Each blade of a robotic mower must swing freely under its disc and yet never come off. Design the pivot that holds it, 180,000 a year. The blade is 0.7 mm thick with a 5.8 mm hole. The disc has a brass insert, flush with its underside, with an M4 thread from 1.6 to 7.8 mm depth behind a 4.2 mm counterbore. At 2,800 rpm the blade pulls sideways with 19 N, and stones add knocks. Nothing may hang more than 7 mm below the disc, where the skids end. Owners change blades outdoors with a common key, and the place is always wet.

A blade that swings needs a bearing surface that tightening can't clamp, so this is a shoulder screw. The shoulder is 5.5 mm across and 1.3 mm long. It seats on the disc and leaves the blade 0.3 mm of play in its hole and 0.6 mm in height.

The head is 9.5 mm wide and covers the hole's edge by almost 2 mm all round. It is 2.8 mm high with a sloping rim, so the screw ends 4.1 mm below the disc, clear of the skids' level. A 3 mm hexagon socket, 1.9 mm deep, takes a common key.

The M4 shank is 6 mm long and reaches 4.4 mm into the insert's thread, more than its own diameter. Knocks could still work it loose, and then screw and blade would fly off, so the thread has a locking patch of nylon, 3 mm long and starting 2 mm from the shoulder. All of it sits in the insert's thread, where it grips even if the shoulder no longer clamps. The patch wears each time the screw is turned out, so every new blade comes with a new screw.

Stainless steel 304 stands the wet and forms cold. At 180,000 a year the screw is headed from wire and its thread rolled, which leaves no cut grain at the shoulder.

The model, in FreeCAD:

```python
"""Blade screw."""

import math

import FreeCAD as App
import Part
from FreeCAD import Vector

M4 = 4
BLADE_THREAD, BLADE_SHOULDER, BLADE_HEAD, BLADE_KEY = 6, (5.5, 1.3), (9.5, 2.8), (3, 1.9)  # the pivot screw: lengths, and (size, depth)


def blade_screw_profile(shank):
    """Its shoulder seats at z = 0, and the thread points to +Z."""
    (d, length), (head, height) = BLADE_SHOULDER, BLADE_HEAD
    return [(0, BLADE_THREAD), (shank / 2, BLADE_THREAD), (shank / 2, 0), (d / 2, 0), (d / 2, -length), (head / 2, -length), (head / 2, -length - height / 2), (0.37 * head, -length - height), (0, -length - height)]


# The thread has a locking patch of nylon from z = 2 to 5, which is not drawn
profile = blade_screw_profile(M4)
points = [Vector(x, 0, z) for x, z in profile]
screw = Part.Face(Part.makePolygon(points + points[:1])).revolve(Vector(0, 0, 0), Vector(0, 0, 1), 360)

corner = BLADE_KEY[0] / 2 / math.cos(math.pi / 6)
hexagon = [Vector(corner * math.cos(i * math.pi / 3), corner * math.sin(i * math.pi / 3), profile[-1][1]) for i in range(6)]
key = Part.Face(Part.makePolygon(hexagon + hexagon[:1])).extrude(Vector(0, 0, BLADE_KEY[1]))

result = screw.cut(key)
Part.show(result)
```
